Turning platform between a robot's base reducer and its turret; it also encloses the gears. Datum: reducer's flange face on the upright axis, z up.

- Reducer: flange 250 mm, pilot 210 mm rising 20 mm, fourteen M10 on 233 mm.
- Gear wheel 176 mm across, up to z = 42. Its bearing, 100 mm outside, spans z = 49 to 59.
- Cable sleeve 68 mm, with a seal 85 × 8 mm whose top is at z = 72.
- Motor face z = 72, 112 mm off-axis: pilot 110 mm, four M8 on 145 mm. Its pinion, 56 mm across, hangs 46 mm down.
- Turret: seat z = 45, pilot 392 mm, twelve M10 on 412 mm, screwed from below.
- Stop pin, 40 mm, at 152 mm radius; struck with 16.1 kN at z = −20.
- Fixed base rim: top z = 34, inside 370 mm.
- Torque 2,400 N m, tipping moment 2.9 kN m.
- Pins at 206 mm radius: an 8 mm dowel to the turret, and a 6 mm pin to the base that sets the axis's zero.
- Cable bracket on top, at z = 72: two M6, 36 mm apart, centred 62 mm off-axis on the stop pin's side.
- Grease inside. 400 a year.

The tipping moment enters on a 412 mm ring and leaves on one of 233 mm, so the plate between them bends. I make it a 14 mm web with twelve ribs underneath, which run from a deep hub out toward the rim. Ductile iron gives the stiffness and sound threads. Sand casting with one core forms the closed gear room.

The hub's wall is 24 mm thick, enough for the M10 threads. The moment adds only 4 × 2,900,000 / (14 × 233) = 3.6 kN to the most loaded screw.

The rim is 8 mm thick at the turret's seat, and the screws pass up through it. The motor stands on a raised pad, with a 60 mm pocket for its pinion. A boss round the stop pin reaches down to z = 8, so the blow acts only 28 mm below its support. Bearing, reducer and seal seats are machined on one axis.

The model, in build123d:

```python
"""Turntable. Here z counts from the floor under the base: the brief's datum, the reducer's flange face, is at z = 126."""

import math
from dataclasses import dataclass
from functools import cache
from build123d import *

Y = Vector(0, 1, 0)
Z = Vector(0, 0, 1)
CENTRE = [(0, 0)]
DRAFT = math.tan(math.radians(1.2))
STOCK = 3  # on every machined face of a casting
CORD_GROOVE = 2.7
CORD_DEPTH = 1.6
PITCH = {3: 0.5, 4: 0.7, 5: 0.8, 6: 1, 8: 1.25, 10: 1.5, 12: 1.75, 14: 2, 20: 1.5, 32: 1.5}  # M20 and M32 to EN 60423, for glands
CLEARANCE = {3: 3.4, 4: 4.5, 5: 5.5, 6: 6.6, 8: 9, 10: 11, 12: 13.5, 14: 15.5}
DRILL_POINT = 0.3  # of the diameter
SLOT_TRAVEL = 1
SLOT_PLAY = 0.02


def polar(radius, angle, centre=(0, 0)):
    return centre[0] + radius * math.cos(math.radians(angle)), centre[1] + radius * math.sin(math.radians(angle))


def ring(count, circle, start=0, centre=(0, 0)):
    return [polar(circle / 2, start + 360 * k / count, centre) for k in range(count)]


def at_y(y, spots):
    return [Vector(u, y, v) for u, v in spots]


def at_z(z, spots):
    return [Vector(u, v, z) for u, v in spots]


def corners(*points):
    """An outline is a list of circles (u, v, radius) that a band runs round anticlockwise; hollow corners have a negative radius. This one is a polygon with rounded corners."""
    circles = []
    for before, (u, v, radius), after in zip(points[-1:] + points[:-1], points, points[1:] + points[:1]):
        a, b = (Vector(p[0] - u, p[1] - v).normalized() for p in (before, after))
        centre = Vector(u, v) + (a + b) * (radius / abs(a.cross(b).Z))
        circles.append((centre.X, centre.Y, math.copysign(radius, b.cross(a).Z)))
    return circles


def oblong(u0, u1, v0, v1, radius):
    return corners((u0, v0, radius), (u1, v0, radius), (u1, v1, radius), (u0, v1, radius))


def around(spots, radius):
    return [(u, v, radius) for u, v in spots]


def inset(outline, by):
    return [(u, v, radius - by) for u, v, radius in outline]


def shifted(outline, du, dv):
    return [(u + du, v + dv, *rest) for u, v, *rest in outline]


def arcs(outline):
    """For each circle of an outline: where the band meets it, the middle of its arc, and where the band leaves."""
    leaves = [math.degrees(math.atan2(b[1] - a[1], b[0] - a[0]) + math.asin((a[2] - b[2]) / math.dist(a[:2], b[:2]))) - 90 for a, b in zip(outline, outline[1:] + outline[:1])]
    found = []
    for (u, v, radius), start, end in zip(outline, leaves[-1:] + leaves[:-1], leaves):
        sweep_angle = (end - start) % 360 if radius >= 0 else -((start - end) % 360)
        found.append([polar(radius, start + sweep_angle * share, (u, v)) for share in (0, 0.5, 1)])
    return found


def band(outline, at=at_z, level=0):
    if len(outline) == 1:
        a, b, c, d = at(level, ring(4, 2 * outline[0][2], 0, outline[0][:2]))
        return Wire.make_circle(outline[0][2], Plane((a + c) / 2, a - c, (a - c).cross(b - d)))
    bends, edges = [at(level, arc) for arc in arcs(outline)], []
    for bend, following in zip(bends, bends[1:] + bends[:1]):
        if (bend[0] - bend[2]).length > 1e-6:
            edges.append(Edge.make_three_point_arc(*bend))
        edges.append(Edge.make_line(bend[2], following[0]))
    return Wire(edges)


def lofted(at, sections, rounds=()):
    """A body through sections (level, outline); rounds (level, radius) round the edges at those levels."""
    body, axis = Solid.make_loft([band(outline, at, level) for level, outline in sections], ruled=True), at(1, CENTRE)[0]
    for level, radius in rounds:
        if radius:
            body = body.fillet(radius, [e for e in body.edges() if all(abs((e @ t).dot(axis) - level) < 1e-3 for t in (0, 0.5, 1))])
    return body


def mound(outline, at, foot, top, edge=0, slope=DRAFT):
    """A drafted boss with a rounded top edge."""
    return lofted(at, [(foot, outline), (top, inset(outline, abs(top - foot) * slope))], [(top, edge)])


def spun(profile, axis=Z, origin=(0, 0, 0)):
    """A body of revolution from points (radius, height)."""
    section = Face(Wire.make_polygon([(radius, 0, height) for radius, height in profile]))
    return Solid.revolve(section, 360, Axis.Z).moved(Plane(origin, z_dir=axis).location)


@dataclass
class Faced:
    """A flat face, d across, which may leave a spigot standing; high is its height, if its top is faced too."""
    points: list
    out: Vector
    d: float
    spigot: float = 0
    high: float = 0
    above: float = 14

    def profile(self):
        r = self.spigot / 2
        inner = [(0, self.above), (0, self.high), (r - 0.5, self.high), (r, self.high - 0.5)] if self.high else [(r, self.above)]
        return [(r, 0), (self.d / 2, 0), (self.d / 2, self.above), *inner]


@dataclass
class Bored:
    """A flat-bottomed bore with a lead-in chamfer."""
    points: list
    out: Vector
    d: float
    depth: float
    lead: float = 0
    above: float = 0

    def profile(self):
        r = self.d / 2
        return list(dict.fromkeys([(0, -self.depth), (r, -self.depth), (r, -self.lead if self.lead else self.above), (r + self.lead, self.above), (0, self.above)]))


@dataclass
class Drilled:
    points: list
    out: Vector
    d: float
    depth: float
    above: float = 0

    def profile(self):
        return [(0, -self.depth - DRILL_POINT * self.d), (self.d / 2, -self.depth), (self.d / 2, self.above), (0, self.above)]


@dataclass
class Reamed:
    """An H7 hole, drilled 0.2 under and 2 deeper."""
    points: list
    out: Vector
    d: float
    depth: float
    above: float = 0

    @property
    def core(self):
        return Drilled(self.points, self.out, self.d - 0.2, self.depth + 2)

    def profile(self):
        return [*self.core.profile()[:2], (self.core.d / 2, -self.depth), (self.d / 2, -self.depth), (self.d / 2, self.above), (0, self.above)]


class Tapped(Reamed):
    """A metric thread, drilled two pitches deeper."""

    @property
    def core(self):
        return Drilled(self.points, self.out, round(self.d - PITCH[self.d] + 0.01, 1), self.depth + 2 * PITCH[self.d], self.above)


@dataclass
class DowelSlot:
    """A slot that points at the pilot or first dowel of its joint, so that the dowel in it only clocks the piece."""
    point: Vector
    out: Vector
    toward: Vector
    d: float
    depth: float

    @property
    def place(self):
        return seat(self.point, self.out, self.toward - self.point)

    @property
    def outline(self):
        return around(ring(2, SLOT_TRAVEL), (self.d + SLOT_PLAY) / 2)


def machine(*features):
    for feature in features:
        add([spun(feature.profile(), feature.out, point) for point in feature.points], mode=Mode.SUBTRACT, clean=False)


def seat(point, out, across=None):
    """The place of a piece whose z looks along out and whose x lies along across."""
    return Plane(point, x_dir=across, z_dir=out).location


BIG_PILOT = 110
BIG_BOLTS = ring(4, 145, 45)


@dataclass
class Reducer:
    """Sizes of a reducer: the case's flange and pilot, the output and how far its face stands from the flange's seat, both bolt rings, and the dowel that clocks the output."""
    flange: float
    thick: float
    pilot: float
    output: float
    stand: float
    case_bolts: list
    case_size: int
    output_bolts: list
    output_size: int
    bore: float = 0
    back: float = 0
    dowel: tuple = ()
    dowel_size: tuple = (8, 20)

    def dowel_hole(self, points, out):
        d, long = self.dowel_size
        return Reamed(points, out, d, long / 2 + 0.5)

    def dowel_slot(self, hub, at=at_y, out=-Y):
        d, long = self.dowel_size
        return DowelSlot(hub + at(0, [self.dowel])[0], out, hub, d, long / 2 + 0.5)


J1_UNIT = Reducer(250, 20, 210, 176, 46, ring(14, 233, 20), 10, ring(9, 142, 20), 12, 71, 20, (75, 0))
WIDE_PLAY = 0.2
SEAT_PLAY = 0.12  # on the two seats of the bought J1 reducer, which are too wide for the boring head and are circled out
MOTOR_CORD = BIG_PILOT
MOTOR_REBATE = MOTOR_CORD + 2 * CORD_GROOVE
ZERO_PIN = 6  # a pin through a reamed hole in each of two links sets the zero of J1, J2 or J3
DECK_SEAT = 80
J1_STOP_R = 152
J1_ZERO_ANGLE = 48
J1_ZERO_R = 206
J1_ZERO = polar(J1_ZERO_R, J1_ZERO_ANGLE)
TABLE_R, TABLE_UNDER, TABLE_TOP, TABLE_PILOT = 220, 163, 171, 392
TABLE_BOLTS = ring(12, 412)
TABLE_DOWEL = polar(206, 105)
TABLE_WEB_UNDER, TABLE_WEB_TOP, TABLE_RIBS, TABLE_RIB, TABLE_RIB_END = 166, 180, 12, 10, 179
J1_PIN_AT, J1_PIN_D, J1_PIN_HEAD, J1_PIN_SUNK, PIN_BOSS_UNDER = (-J1_STOP_R, 0), 40, 46, 5, 134
KEEPER_AT = (-J1_STOP_R, -31)  # a screw and a wide washer keep the stop pin down
TABLE_FLAT = TABLE_R - 1  # at the rear, where the casting is gated
HUB_R, HUB_FACE = 129, DECK_SEAT + J1_UNIT.stand
GEAR_MODULE, WHEEL_TEETH, PINION_TEETH = 2, 86, 26
J1_MOTOR_ANGLE = 7
J1_MOTOR_AT, J1_MOTOR_FACE = polar(GEAR_MODULE * (WHEEL_TEETH + PINION_TEETH) / 2, J1_MOTOR_ANGLE), 198
GEAR_ROOF, PINION_FLOOR = 177, 150.5  # two of the case threads end under the pinion's floor
J1_SEAL_D, J1_SEAL_WIDE = 85, 8
CENTRE_BEARING, CENTRE_BEARING_AT, END_FLOAT = (80, 100, 10), 175, 0.2  # the centre gear runs in one of these here, and in one in its reducer
CENTRE_SHOULDER = CENTRE_BEARING_AT + CENTRE_BEARING[2] + END_FLOAT
NIPPLE_AT = (35, -72)  # it points at the turret's side window; the grease goes down through the reducer and out at the base's drain
BRACKET_BOLTS = ring(2, 36, 90, (-62, 0))
TURNTABLE = {
    "holding holes": Tapped(at_z(TABLE_WEB_TOP, ring(4, 320, 45)), Z, 8, 17),  # they hold the casting on the mill, and are then plugged
    "hub face": Faced(at_z(HUB_FACE, CENTRE), -Z, 280),
    "reducer seat": Bored(at_z(HUB_FACE, CENTRE), -Z, J1_UNIT.pilot + SEAT_PLAY, J1_UNIT.back + 1, 1),
    "bearing seat": Bored(at_z(GEAR_ROOF, CENTRE), -Z, CENTRE_BEARING[1], CENTRE_SHOULDER - GEAR_ROOF, 0.8),
    "bearing relief": Bored(at_z(CENTRE_SHOULDER, CENTRE), -Z, CENTRE_BEARING[1] - 6, 1),
    "case threads": Tapped(at_z(HUB_FACE, J1_UNIT.case_bolts), -Z, 10, 17),
    "bolt face": Faced(at_z(TABLE_UNDER, CENTRE), -Z, 500, 360),
    "top": Faced(at_z(J1_MOTOR_FACE, CENTRE), Z, 420),
    "turret face": Faced(at_z(TABLE_TOP, CENTRE), Z, 500, TABLE_PILOT - WIDE_PLAY),
    "turret holes": Drilled(at_z(TABLE_TOP, TABLE_BOLTS), Z, CLEARANCE[10], 9),
    "dowel hole": Reamed(at_z(TABLE_TOP, [TABLE_DOWEL]), Z, 8, 9),
    "cord rebate": Bored(at_z(J1_MOTOR_FACE, [J1_MOTOR_AT]), Z, MOTOR_REBATE, CORD_DEPTH),
    "motor seat": Bored(at_z(J1_MOTOR_FACE - CORD_DEPTH, [J1_MOTOR_AT]), Z, BIG_PILOT, 6 - CORD_DEPTH, 0.5),
    "pinion room": Bored(at_z(J1_MOTOR_FACE - 6, [J1_MOTOR_AT]), Z, 60, J1_MOTOR_FACE - 6 - PINION_FLOOR),
    "motor threads": Tapped(at_z(J1_MOTOR_FACE, shifted(BIG_BOLTS, *J1_MOTOR_AT)), Z, 8, 15),
    "seal seat": Bored(at_z(J1_MOTOR_FACE, CENTRE), Z, J1_SEAL_D, J1_SEAL_WIDE, 1),
    "sleeve way": Bored(at_z(J1_MOTOR_FACE - J1_SEAL_WIDE, CENTRE), Z, 72, 12),
    "bracket threads": Tapped(at_z(J1_MOTOR_FACE, BRACKET_BOLTS), Z, 6, 12),
    "grease inlet": Tapped(at_z(J1_MOTOR_FACE, [NIPPLE_AT]), Z, 6, J1_MOTOR_FACE - GEAR_ROOF + 2),
    "keeper face": Bored(at_z(TABLE_WEB_TOP + STOCK, [KEEPER_AT]), Z, 28, STOCK, above=1),
    "keeper thread": Tapped(at_z(TABLE_WEB_TOP, [KEEPER_AT]), Z, 8, 17),
    "pin head seat": Bored(at_z(TABLE_WEB_TOP, [J1_PIN_AT]), Z, J1_PIN_HEAD + 1, J1_PIN_SUNK, above=STOCK + 1),
    "pin seat": Bored(at_z(TABLE_WEB_TOP - J1_PIN_SUNK, [J1_PIN_AT]), Z, J1_PIN_D, TABLE_WEB_TOP - PIN_BOSS_UNDER - J1_PIN_SUNK + 2, 0.8),
    "zero hole": Reamed(at_z(TABLE_TOP, [J1_ZERO]), Z, ZERO_PIN, 9),
}


@cache
def turntable_body():
    under, top, rim = TABLE_UNDER - STOCK, J1_MOTOR_FACE + STOCK, TABLE_TOP + STOCK
    with BuildPart() as body:
        add(spun([(0, HUB_FACE - STOCK), (HUB_R - 1, HUB_FACE - STOCK), (HUB_R, under + 1), (HUB_R + 5, TABLE_WEB_UNDER), (186, TABLE_WEB_UNDER), (194, under), (TABLE_R - 0.15, under),
                  (TABLE_R, under + 7), (TABLE_R - 0.15, rim), (193, rim), (186, TABLE_WEB_TOP), (105, TABLE_WEB_TOP), (98, GEAR_ROOF + 8), (0, GEAR_ROOF + 8)]))
        rib = lofted(at_z, [(z, oblong(HUB_R - 10, end, -half, half, 3)) for z, end, half in ((PIN_BOSS_UNDER + 1, HUB_R + 12, TABLE_RIB / 2 - 1), (under + 7, TABLE_RIB_END, TABLE_RIB / 2))])
        with PolarLocations(0, TABLE_RIBS):
            add(rib)
        add(mound([(*J1_PIN_AT, TABLE_RIB_END - J1_STOP_R), (*KEEPER_AT, 11), *around([(5 - HUB_R, -36), (5 - HUB_R, 36), (KEEPER_AT[0], -KEEPER_AT[1])], 11)], at_z, under + 7, PIN_BOSS_UNDER, 2))
        add(mound(around([KEEPER_AT], 13), at_z, rim, TABLE_WEB_TOP + STOCK))
        add(mound(around([J1_MOTOR_AT], 39), at_z, under + 7, PINION_FLOOR - 8, 5))
        add(mound(around([J1_MOTOR_AT], 64), at_z, rim - 1, top))
        add([mound([boss], at_z, rim - 1, top) for boss in around(shifted(BIG_BOLTS, *J1_MOTOR_AT), 12)])
        add(mound(around([(0, 0), polar(60, J1_MOTOR_ANGLE)], CENTRE_BEARING[1] / 2 + 10), at_z, rim, top))
        add(mound(oblong(-74, -30, -30, 30, 10), at_z, rim, top))
        add(mound(around([(0, 0), NIPPLE_AT], 11), at_z, rim, top))
    return body.part


@cache
def turntable_room():
    seat_r = J1_UNIT.pilot / 2 - STOCK
    return spun([(0, HUB_FACE - STOCK), (seat_r, HUB_FACE - STOCK), (seat_r, GEAR_ROOF - 12), (92, GEAR_ROOF), (33, GEAR_ROOF), (33, J1_MOTOR_FACE + STOCK), (0, J1_MOTOR_FACE + STOCK)])


with BuildPart() as table:
    add(turntable_body())
    add(turntable_room(), mode=Mode.SUBTRACT)
    split(bisect_by=Plane.YZ.offset(TABLE_FLAT), keep=Keep.BOTTOM)
    machine(*TURNTABLE.values())

result = table.part
```
